This beam carries a linear module out over the work from a carriage that supports it up to x = 60. Here x runs outwards from the carriage's centre, y backwards from the beam's front face, z up from its underside.

- Below: a plate with M6 screws at x = -35, 35, 110, 200, 290 and 375, and 5 mm dowels at x = 0 and 335, all at y = 16.5.
- In front: the module, 102 mm high, its lower side at z = 13. M6 screws at x = 104, 194 and 379, z = 49 and 79.
- Behind, at y = 33: a tray on M4 screws at x = -45, 15, 245 and 380, z = 47.5. A circuit board and a sheet cover hang there on M3 screws: the board at x = 24 and 86, z = 68 and 92, the cover at x = 100 and 220, z = 114.5.
- Sensor leads cross at x = 62, z = 123.5, in a 12 mm bush.

The worst load is 90 N at x = 487, up to 192 mm in front, besides the module's weight. Bending should lower that point by less than 0.05 mm; twist will be measured on the finished arm. 200 a year.

Sag and twist decide the section. I take a closed box, 33 × 135 mm, extruded in 6063-T6 and sawn to 459 mm. Two 3 mm walls alone give 2 × 3 × 135³ / 12 = 1.23 × 10⁶ mm⁴, so 90 N at 427 mm from the carriage's edge bends it about 0.03 mm. The module's own weight, which I put at 60 N spread along it, adds about 0.01 mm: 0.04 mm in all, within the 0.05 mm. The closed cells resist the twist from the load in front, which I estimate at another 0.1 mm at the load, still to be tested.

Metal is added only where screws need thread: 10 mm in the floor, and 9 mm bands in the front wall for M6 and in the rear wall for M4. The small M3 screws hold in the plain 3 mm wall.

A ledge, 9 mm deep and 13 mm high, carries the module's lower side, so it is level before its screws are tightened. Underside and ledge are milled parallel, and the front face square to both, because they set the arm's direction. The lead hole passes through the upper cell, clear of the screw bands.

The part in FreeCAD (millimetres):

```python
"""Beam. It is drawn where it sits in the robot: x is the brief's, but the front face lies at y = 512 and the underside at z = 96."""

import math
import FreeCAD as App
import Part
from FreeCAD import Vector

UP = Vector(0, 0, 1)
RIGHT = Vector(1, 0, 0)
REAR = Vector(0, 1, 0)
FRONT = Vector(0, -1, 0)
SIDES = (-1, 1)

X_TABLE = 84
Y_HALF = 51  # half the width of body and carriage
Y_BOLTS = (195, 380, 470)  # along the floor
BOLT_X = 15
TRAY = (80, 15)
BEAM_X, BEAM_Y, BEAM_SECTION, BEAM_LEDGE = (-61, 398), 512, (33, 135), (9, 13)
BEAM_WALL, BEAM_WEB, BEAM_FLOOR, BEAM_BAND = 3, 107, 10, 9
ADAPTER = 12
BEAM_Z = X_TABLE + ADAPTER
BEAM_BACK = BEAM_Y + BEAM_SECTION[0]
BEAM_SCREWS, BEAM_DOWEL, BEAM_DOWELS, LEAD_HOLE = (-35, 35, 110, 200, 290, 375), (5, 12), (0, 335), (62, 219.5, 12)
ARM_TIP, ARM_Z = 574, BEAM_Z + BEAM_LEDGE[1] + Y_HALF
Y_TRAY_TOP = 151
Y_TRAY_SCREWS = (-45, 15, 245, 380)
COVER_TOP = 200
COVER_SCREWS = (100, 220)
COVER_FLANGE = 15
BOARD_HOLES = (31, 12)
ARM_BOARD_AT = (55, 176)


def outline(*corners):
    """A face at the beam's left end from (y, z, radius) corners."""
    points = [Vector(BEAM_X[0], BEAM_Y + y, BEAM_Z + z) for y, z, radius in corners]
    bends = []
    for i, point in enumerate(points):
        radius = corners[i][2]
        back = (points[i - 1] - point).normalize()
        ahead = (points[(i + 1) % len(points)] - point).normalize()
        half = back.getAngle(ahead) / 2
        reach = radius / math.tan(half)
        middle = point + (back + ahead).normalize() * (radius / math.sin(half) - radius)
        bends.append((point + back * reach, middle, point + ahead * reach))
    edges = []
    for bend, following in zip(bends, bends[1:] + bends[:1]):
        edges.append(Part.Arc(*bend).toShape())
        edges.append(Part.LineSegment(bend[2], following[0]).toShape())
    return Part.Face(Part.Wire(edges))


BEAM_MIDDLE = (BEAM_Y + BEAM_BACK) / 2


def beam_section():
    """Seen from the right: y from the front face, z from the underside. The walls thicken where screws go in."""
    (deep, high), wall, band = BEAM_SECTION, BEAM_WALL, BEAM_BAND
    low, top, tray = ARM_Z - BEAM_Z - BOLT_X - 6, ARM_Z - BEAM_Z + BOLT_X + 6, Y_TRAY_TOP - TRAY[1] / 2 - BEAM_Z
    face = outline((-BEAM_LEDGE[0], 0, 0.5), (deep, 0, 0.5), (deep, high, 1), (0, high, 1), (0, BEAM_LEDGE[1], 0.4), (-BEAM_LEDGE[0], BEAM_LEDGE[1], 1))
    upper = outline((wall, BEAM_WEB, 1), (deep - wall, BEAM_WEB, 1), (deep - wall, high - wall, 1), (wall, high - wall, 1))
    lower = outline((wall, BEAM_FLOOR, 2), (deep - wall, BEAM_FLOOR, 2), (deep - wall, tray - 11, 2), (deep - band, tray - 6, 2), (deep - band, tray + 6, 2), (deep - wall, tray + 11, 2),
                    (deep - wall, BEAM_WEB - wall, 2), (wall, BEAM_WEB - wall, 2), (wall, top + 5, 2), (band, top, 2), (band, low, 2), (wall, low - 5, 2))
    return face.cut(upper).cut(lower).Faces[0]


# diameter, direction, depth, spots where the holes begin
BEAM_HOLES = [
    # tapped
    (6, REAR, BEAM_BAND, [(ARM_TIP - y, BEAM_Y, ARM_Z + s * BOLT_X) for y in Y_BOLTS for s in SIDES]),
    # drilled
    (LEAD_HOLE[2], REAR, BEAM_SECTION[0], [(LEAD_HOLE[0], BEAM_Y, LEAD_HOLE[1])]),
    # tapped
    (6, UP, BEAM_FLOOR, [(x, BEAM_MIDDLE, BEAM_Z) for x in BEAM_SCREWS]),
    # reamed
    (BEAM_DOWEL[0], UP, BEAM_FLOOR, [(x, BEAM_MIDDLE, BEAM_Z) for x in BEAM_DOWELS]),
    # tapped
    (4, FRONT, BEAM_BAND, [(x, BEAM_BACK, Y_TRAY_TOP - TRAY[1] / 2) for x in Y_TRAY_SCREWS]),
    (3, FRONT, BEAM_WALL, [(ARM_BOARD_AT[0] + s * BOARD_HOLES[0], BEAM_BACK, ARM_BOARD_AT[1] + e * BOARD_HOLES[1]) for s in SIDES for e in SIDES]),
    (3, FRONT, BEAM_WALL, [(x, BEAM_BACK, COVER_TOP + COVER_FLANGE - 4.5) for x in COVER_SCREWS])]

part = beam_section().extrude(RIGHT * (BEAM_X[1] - BEAM_X[0]))
part = part.cut([Part.makeCylinder(size / 2, depth, Vector(*spot), into) for size, into, depth, spots in BEAM_HOLES for spot in spots])

result = part
Part.show(result)
```
